Two of these, one on each side of a ball bearing, fix a ground 5 mm axle endways in a small indoor robot, which makes 300 a year. The bearing's inner ring is 6 mm across on its face and turns with the axle, while the shield that starts just outside it stands still. Measured from the ring's face along the axle, a gear rim passes 7.0 mm from the axle's centre between 1.6 and 4.6, another gear's face lies at 5.4, and the side load in running is at most 9 N, the tyres' grip under the loaded robot.

The part must press on the turning ring and nothing else. A nose 6 mm across and 0.4 long does that, and it holds the wider body clear of the shield.

The body is 11 across and 3.6 long. Its radius of 5.5 leaves 1.5 mm to the passing gear rim, and the total length of 4.0 leaves 1.4 to the next gear.

A wall of 3 mm round the bore takes an M2 set screw 3 mm long, which ends flush with the outside. That is enough thread for 9 N, and nothing sticks out to catch as it turns.

Free-cutting steel turns and taps easily and holds so small a thread better than aluminium; blackening gives it some protection indoors. Nose and bore are turned in one chucking, so the nose runs square to the axle. The back edges have a 0.3 lead-in.

The model, in build123d:

```python
"""Collar. Its nose bears on the bearing's inner ring alone. Origin on the nose."""

from build123d import *

AXLE_D = 5
COLLAR_D, COLLAR_W, NOSE_D, NOSE_L = 11, 3.6, 6, 0.4
EDGE = 0.3  # lead-in on turned pieces


def turned(outline):
    """A solid of revolution about z from (radius, z) corners."""
    with BuildPart() as solid:
        with BuildSketch(Plane.XZ):
            with BuildLine():
                Polyline(*outline, close=True)
            make_face()
        revolve(axis=Axis.Z)
    return solid.part


def set_screw_hole(d, z, reach):
    """A tapped hole from the axis toward +y."""
    return Solid.make_cylinder(d / 2, reach, Plane((0, 0, z), z_dir=(0, 1, 0)))


bore, body, back = AXLE_D / 2, COLLAR_D / 2, NOSE_L + COLLAR_W
with BuildPart() as collar:
    add(turned([(bore, 0), (NOSE_D / 2, 0), (NOSE_D / 2, NOSE_L), (body, NOSE_L), (body, back - EDGE),
                (body - EDGE, back), (bore + EDGE, back), (bore, back - EDGE)]))
    add(set_screw_hole(2, NOSE_L + COLLAR_W / 2, COLLAR_D), mode=Mode.SUBTRACT)

result = collar.part
```
